- Job: anchor a balance spring that helps a robot's nodding head, and serve as the stop for the nod.
- It stays with the neck while the head tips ±20° round it. The datum is the tilt axis.
- Fixing: the neck's side plate, with a 7 mm hole on the axis, four 2.3 mm holes on a 15 mm circle, one of them straight above the axis, and M2 threads behind, 21 mm across.
- Spring: 0.38 N/mm, 30 mm long when free, of 0.8 mm wire with hooks. Its other end is in the head, 40 mm ahead of the axis and 66 mm above it when level.
- The head's weight asks 0.31 N m when level and 0.55 N m at 20° down. The spring should carry two thirds or more of both.
- Two rubber buffers in the head, about 10.8 mm across where they are met, sit 37.5 mm from the axis, 37° either side of upright. They must touch at 22°, and the servo can push with 2 N m.
- The slot beside the plate is 3 mm wide. It runs through the head's floor, whose underside is 11 mm above the axis.
- Ten a year.

The spring's torque depends on where its hook sits, so the length comes first. With the eye 44 mm above the axis, the spring is 45.7 mm long when level: 0.38 x 15.7 x 0.0386 = 0.23 N m, or 74%. At 20° down it is 60.3 mm long and gives 0.51 N m, or 93%.

A flat lever fits the narrow slot, and its screw heads stay below the slot, within 9.5 mm of the axis. It is laser-cut from 2 mm 5052-H32 and anodised black. A 21 mm disc carries the four screws. From it the arm tapers from 18 mm wide to a 6 mm round tip, with a 2.5 mm hole for the hook.

The taper also sets the stop: at the buffers' radius the arm's edge meets the rubber when the head has tipped 22°. There 2 N m pushes with 2 / 0.0375 = 53 N. With the head down, the spring pulls the tip the same way with 0.38 x (61.9 - 30) = 12 N. At the disc's edge, 27 mm in from the buffer and 33.5 mm from the hook, the arm is 16.3 mm wide and sees 6 x (53 x 27 + 12 x 33.5) / (2 x 16.3²) = 21 MPa.

CAD program (CadQuery, mm):

```python
"""Neck lever. Screwed to the neck's side plate, it stands up into the head. Here y points up, the tilt axis is the z axis, and z = 0 lies on the plate."""

import cadquery as cq

SHEET = 2
CLEAR_M2 = 2.3
HORN_D = 21
HORN_PCD = 15
HORN_HOLES = [(HORN_PCD / 2, 0), (0, HORN_PCD / 2), (-HORN_PCD / 2, 0), (0, -HORN_PCD / 2)]  # servo horn, 4 x M2
YOKE_EYE = 7
LEVER_L = 44
LEVER_TIP = 6
HOOK_HOLE = 2.5


def horn_seat(plane):
    return (
        cq.Workplane(plane)
        .circle(YOKE_EYE / 2)
        .pushPoints(HORN_HOLES)
        .circle(CLEAR_M2 / 2)
        .extrude(SHEET)
    )


lever = (
    cq.Workplane("XY")
    .circle(HORN_D / 2)
    .extrude(SHEET)
    .polyline([(-9, 5), (9, 5), (LEVER_TIP / 2, LEVER_L), (-LEVER_TIP / 2, LEVER_L)])
    .close()
    .extrude(SHEET)
    .pushPoints([(0, LEVER_L)])
    .circle(LEVER_TIP / 2)
    .extrude(SHEET)
    .pushPoints([(0, LEVER_L)])
    .circle(HOOK_HOLE / 2)
    .cutBlind(SHEET)
    .cut(horn_seat("XY"))
)

result = lever
```
